Please design the cross member that closes each end of a workbench deck and ties its planks together. Four go into every bench set, 400 a year.

Take the line between its two end screws as datum. The front and rear deck edges have inner faces 960 mm apart. Each lets one M8 screw through on that line, and 17.5 mm of the screw stands out on the inside. Four planks lie across the member, with their undersides 15 mm above the line. Each has an M5 thread, 12 mm deep, in its underside; the threads are 120 and 360 mm to either side of the middle.

Someone may lean on the deck's end with 500 N. Cables are pulled along below, so no screw head may stick out there. Dry classroom.

The height from the screw line to the planks is 15 mm, so a 30 mm square profile with a central core fits directly. It is 6063-T6, sawn to 960 mm and anodised.

The core hole of 6.8 mm is already the tapping size for M8. Each end only needs a thread, 19 mm deep for the 17.5 mm of screw.

Four 5.5 mm holes at ±120 and ±360 mm take M5 × 30 screws up into the planks. Their 10.5 mm counterbores are 9 mm deep, the full depth of the slot. The heads therefore bear on the core, not on the 2.2 mm lips, and lie inside the section. Of each screw, 21 mm is in the profile and 9 mm in the plank.

Taken as a simple beam with 500 N in the middle, the moment is 500 × 0.96 / 4 = 120 N m. With a section modulus of about 2,500 mm³ that is 48 MPa, well within 6063-T6.

The model, in build123d:

```python
"""End bearer."""

from functools import cache
from itertools import product as combinations
from build123d import *

def grid(xs, ys, zs):
    """Every point with one of these x, y and z."""
    return list(combinations(*(v if isinstance(v, (tuple, list)) else (v,) for v in (xs, ys, zs))))


DOWN = (0, 0, -1)
RIGHT = (1, 0, 0)
FRONT = (0, -1, 0)
BACK = (0, 1, 0)
CLEAR = {3: 3.4, 4: 4.5, 5: 5.5, 6: 6.6, 8: 9, 10: 11}  # ISO 273 clearance holes
SINK = {3: 6.5, 4: 8.5, 5: 10.5, 6: 11.5, 8: 14}  # counterbores
DECK_DEPTH = 1000
LEG = 50  # square profile of legs and rails
BEARER = 30  # square profile of deck bearers and columns
SLOT, LIP, SLOT_ROOM, SLOT_DEPTH = 8, 2.2, 16.5, 9  # slot 8 of the 30 series, which takes its hammer nuts
CORE = 6.8  # the profiles' screw port, tapped M8
CORE_THREAD = 19
PLANK_W = 240
EDGE_W = 20
PLANK_Y = [PLANK_W * (k - 1.5) for k in range(4)]
HIGH = (Align.CENTER, Align.CENTER, Align.MAX)


def facing(point, way):
    """A place at the point whose z looks that way."""
    return Plane(point, x_dir=BACK if abs(Vector(way).X) > 1e-9 else RIGHT, z_dir=way).location


def lifted(points, way, by):
    """The points moved that way."""
    return [tuple(Vector(p) + Vector(way) * by) for p in points]


def holes(points, way, diameter, depth):
    """Holes from the points, in a face that looks that way."""
    with Locations([facing(p, way) for p in points]):
        Cylinder(diameter / 2, depth, align=HIGH, mode=Mode.SUBTRACT)


def counterbored(points, way, size, depth, sunk):
    """Clearance holes with a counterbore for the head."""
    holes(points, way, CLEAR[size], depth)
    holes(points, way, SINK[size], sunk)


def outline(points, radii=0, plane=Plane.XY):
    """A face through the corners, rounded by one radius or by a radius for each."""
    with BuildSketch(plane) as sketch:
        with BuildLine():
            Polyline(*points, close=True)
        make_face()
        for corner, radius in zip(points, radii if isinstance(radii, (tuple, list)) else [radii] * len(points)):
            if radius:
                fillet(sketch.vertices().sort_by_distance((*corner, 0))[0], radius)
    return sketch.sketch


def slot_room(depth=SLOT_DEPTH):
    """A T-slot that opens at y = 0 and runs down; a deep one narrows towards the core."""
    side = [(SLOT / 2, 1), (SLOT / 2, -LIP), (SLOT_ROOM / 2, -LIP), *([(SLOT_ROOM / 2, -SLOT_DEPTH), (3.5, -depth)] if depth > SLOT_DEPTH else [(SLOT_ROOM / 2, 4 - depth), (SLOT / 2, -depth)])]
    return outline(side + [(-x, y) for x, y in side[::-1]])


@cache
def square_profile(size):
    """The section with four slots and a screw port; the large one has hollow corners."""
    with BuildSketch() as section:
        RectangleRounded(size, size, 2.5)
        for turn in range(0, 360, 90):
            add(Rot(Z=turn) * Pos(0, size / 2) * slot_room(14 if size == LEG else SLOT_DEPTH), mode=Mode.SUBTRACT)
        Circle(CORE / 2, mode=Mode.SUBTRACT)
        if size == LEG:
            with GridLocations(33, 33, 2, 2):
                RectangleRounded(12, 12, 1.5, mode=Mode.SUBTRACT)
    return section.sketch


def bearer(*cross_holes):
    """Each set of cross holes is (way, places along it, screw); they are counterbored through the slot, so that the heads bear on the core."""
    half = DECK_DEPTH / 2 - EDGE_W
    with BuildPart() as rail:
        extrude(Plane.XZ * square_profile(BEARER), half, both=True)
        holes([(0, -half, 0)], FRONT, 8, CORE_THREAD)
        holes([(0, half, 0)], BACK, 8, CORE_THREAD)
        for way, ys, size in cross_holes:
            counterbored(lifted(grid(0, ys, 0), way, BEARER / 2), way, size, BEARER, SLOT_DEPTH)
    return rail.part


result = bearer((DOWN, PLANK_Y, 5))
```
